- Bearing for the pivot of a combat robot's scoop, one in each of two upright 8 mm aluminium plates.
- Turning in it: a steel journal of 33.88 mm. It ends 12.8 mm inward of the plate's outer face.
- A 44 mm shoulder on the journal stands 3.2 mm outside that face and takes side knocks.
- Motion: 165 degrees back and forth at 40 degrees a second, a few times a bout.
- Load: up to 4.6 kN radially.
- The plate is bored to suit. Stay within 30 mm of the axis outside the plate.
- Grease only; dust is likely.
- Quantity: 2, both in the one robot.

Slow swings under high load, with knocks and dust, suit a greased bronze bush better than a ball bearing, whose balls would dent their races. The rubbing speed is only 0.012 m/s.

I turn, bore and part it off from phosphor bronze in one chucking. The bore is 34 mm, 0.12 mm over the journal. The body is 12 mm long, so it runs 4 mm past the plate and stops short of the journal's end. With the flange the bore is 15 mm long, and 4.6 kN gives about 9 MPa.

The outside is 42.07 mm, pressed into a 42 mm bore. The flange is 50 mm across and 3 mm thick. It covers the whole 44 mm shoulder, leaves 0.2 mm of end play and keeps steel from rubbing on the aluminium plate.

The part in CadQuery (millimetres):

```python
"""Pivot bush."""

import cadquery as cq

LEAD_IN = 0.5
BUSH_GRIP = 0.07
PIVOT_JOURNAL, PIVOT_BUSH_D, PIVOT_BUSH_L = 34, 42, 12
PIVOT_FLANGE_D, PIVOT_FLANGE_T = 50, 3

bore = PIVOT_JOURNAL
outside = PIVOT_BUSH_D
length = PIVOT_BUSH_L
flange_d = PIVOT_FLANGE_D
flange_t = PIVOT_FLANGE_T

seat = (outside + BUSH_GRIP) / 2
bush = (
    cq.Workplane("XZ")
    .polyline([
        (bore / 2, -length),
        (seat - LEAD_IN, -length), (seat, -length + LEAD_IN),
        (seat, 0),
        (flange_d / 2, 0),
        (flange_d / 2, flange_t - LEAD_IN), (flange_d / 2 - LEAD_IN, flange_t),
        (bore / 2 + LEAD_IN, flange_t), (bore / 2, flange_t - LEAD_IN),
    ])
    .close()
    .revolve(360, (0, 0, 0), (0, 1, 0))
)

result = bush
```
